A 4U rack power shelf of 21 kg hangs by its two sides. Design the body that carries everything in it. Datum: middle of the lower front edge; x right, y back, z up, in mm.

- Cover: 442 x 350, 1.2 thick, top at z 177; M3 screws from above at x ±215, y 6.5, 161, 314.
- Rack ears: four M4 screws a side, y 48, z 21, 66, 111, 156.
- Inner parts, M3 screws from outside. Floor: x -189.5, -94.5, 0.5, 95.5, 190.5 at y 20 and 236; x -119.5, -24.5, 70.5 at y 264.5; x 0 at y 341.5. Each side: y 8.5 at z 110, 155; y 75, 235 at z 95.9; y 341.5 at z 25, 152.
- The rear panel's flanges fill the last 14 mm inside.
- Close the front between each side and the module bays, which end at x ±195, up to z 88.6.
- No head may stand out below or beside.
- Dry cabinet; earthed; 1,500 a year.

The load runs from the floor to the ears, so floor and sides are one folded piece with no joint between them. At 1,500 a year it is turret-punched from 1.2 mm galvanised steel, folded and powder coated, with threads and earthing faces masked.

The thickness suits the screws: a low M3 countersunk head is 1.2 mm deep and ends flush. The ears' M4 threads are clinched nuts in 5.4 mm holes.

A 14 mm lip along the top of each side carries the cover. Its M3 threads are drawn collars 2.3 mm deep, which give 4.6 turns where the bare sheet gives 2.4. The lips stop at y 335, 1 mm short of the rear panel's flanges.

At the front each side folds inwards by 25.5 mm and ends 0.5 mm from the bays. This flange starts at z 4, clear of the floor's bend.

The model, in FreeCAD:

```python
"""Chassis."""

import math

import FreeCAD as App
import Part
from FreeCAD import Vector

WIDTH, DEPTH, HEIGHT = 442, 350, 177
SHEET = 1.2
BEND = 2 * SHEET
LIP = 14
SIDE = WIDTH / 2
TOP = HEIGHT - SHEET
LIP_SCREW = 8.5  # from a flange's back to its screws
SEAM = 0.5
SUNK_HEAD = 5.4  # low M3 heads, for thin sheet
SUNK_HOLE = 3.7
CLINCH = 5.4  # shank of an M4 clinch nut
EAR_Y = 30
EAR_SCREW_Y, EAR_SCREW_Z = 18, (-67.5, -22.5, 22.5, 67.5)
BAY_PITCH = 95
BAY_H = 42.5
PARTITION_W = 10
BAY_X = [BAY_PITCH * (k - 1.5) for k in range(4)]
PARTITION_X = [BAY_PITCH * (k - 2) for k in range(5)]
ROW_Z = [SHEET, SHEET + BAY_H + SHEET]
DECK_Z = ROW_Z[1] + BAY_H + SHEET  # top of the upper deck
FIX_X, FIX_Y = 0.5, (20, 236)  # collars in a partition's flanges
WALL_Y = 256  # rear wall of the bays
AIR_X = 23
COVER_EDGE, COVER_FRONT = SIDE - 6, 6.5
COVER_SIDES = [(0, y) for y in (COVER_FRONT, 161, 314)]

# Places on a side, as (y, z)
AC_DC_SIDE = [(LIP_SCREW, 110), (LIP_SCREW, 155)]
DECK_SIDES = [(y, DECK_Z - SHEET + LIP_SCREW) for y in (75, 235)]
REAR_SCREWS = [(DEPTH - LIP_SCREW, z) for z in (25, 152)]
EAR_NUTS = [(EAR_Y + EAR_SCREW_Y, HEIGHT / 2 + z) for z in EAR_SCREW_Z]

# Places on the underside, as (y, x)
REAR_FLOOR_SCREW = [(DEPTH - LIP_SCREW, 0)]
WALL_SCREWS = [(WALL_Y + LIP_SCREW, x + AIR_X) for x in BAY_X[:3]]
FLOOR_SCREWS = [(y, x + FIX_X) for x in PARTITION_X for y in FIX_Y]


def flange(start, out, up, length, leg, t=SHEET):
    """A square bend and its leg. start lies on the sharp outer corner; out points off the base, up along the leg.

    The flange runs from start along up x out.
    """
    start, out, up = Vector(*start), Vector(*out), Vector(*up)
    q = math.sqrt(0.5)

    def at(x, y):
        return start + out * x + up * y

    profile = Part.Wire([
        Part.Arc(at(-2 * t, 0), at(-2 * t + 2 * t * q, 2 * t - 2 * t * q), at(0, 2 * t)).toShape(),
        Part.LineSegment(at(0, 2 * t), at(0, leg)).toShape(),
        Part.LineSegment(at(0, leg), at(-t, leg)).toShape(),
        Part.LineSegment(at(-t, leg), at(-t, 2 * t)).toShape(),
        Part.Arc(at(-t, 2 * t), at(-2 * t + t * q, 2 * t - t * q), at(-2 * t, t)).toShape(),
        Part.LineSegment(at(-2 * t, t), at(-2 * t, 0)).toShape(),
    ])
    return Part.Face(profile).extrude(up.cross(out) * length)


def sunk_hole(place, direction):
    """A countersunk screw hole through the sheet, from its outer face."""
    hole = Part.makeCylinder(SUNK_HOLE / 2, SHEET, place, direction)
    head = Part.makeCone(SUNK_HEAD / 2, SUNK_HOLE / 2, (SUNK_HEAD - SUNK_HOLE) / 2, place, direction)
    return hole.fuse(head)


# The right side, with its lip under the cover
side = flange((SIDE, BEND, 0), (1, 0, 0), (0, 0, 1), DEPTH - BEND, TOP - BEND)
side = side.fuse(flange((SIDE, BEND, TOP), (0, 0, 1), (-1, 0, 0), DEPTH - LIP - 1 - BEND, LIP))
side = side.fuse(
    flange((SIDE, 0, 4), (0, -1, 0), (-1, 0, 0), DECK_Z - 4, SIDE - PARTITION_X[-1] - PARTITION_W / 2 - SEAM)
)  # closes the side of the bays

# Drawn collars, tapped M3
collar_depth = SHEET + 1.1
down = Vector(0, 0, -1)
collar_places = [Vector(COVER_EDGE + x, y, TOP) for x, y in COVER_SIDES]
side = side.fuse([Part.makeCylinder((3 + SHEET) / 2, collar_depth, p, down) for p in collar_places])
side = side.cut([Part.makeCylinder(3 / 2, collar_depth, p, down) for p in collar_places])

inward = Vector(-1, 0, 0)
side = side.cut([sunk_hole(Vector(SIDE, y, z), inward) for y, z in AC_DC_SIDE + DECK_SIDES + REAR_SCREWS])
side = side.cut([Part.makeCylinder(CLINCH / 2, SHEET, Vector(SIDE, y, z), inward) for y, z in EAR_NUTS])

floor = Part.makeBox(2 * (SIDE - BEND), DEPTH, SHEET, Vector(BEND - SIDE, 0, 0))
floor = floor.cut(
    [sunk_hole(Vector(x, y, 0), Vector(0, 0, 1)) for y, x in REAR_FLOOR_SCREW + WALL_SCREWS + FLOOR_SCREWS]
)

result = floor.fuse([side, side.mirror(Vector(0, 0, 0), Vector(1, 0, 0))]).removeSplitter()
Part.show(result)
```
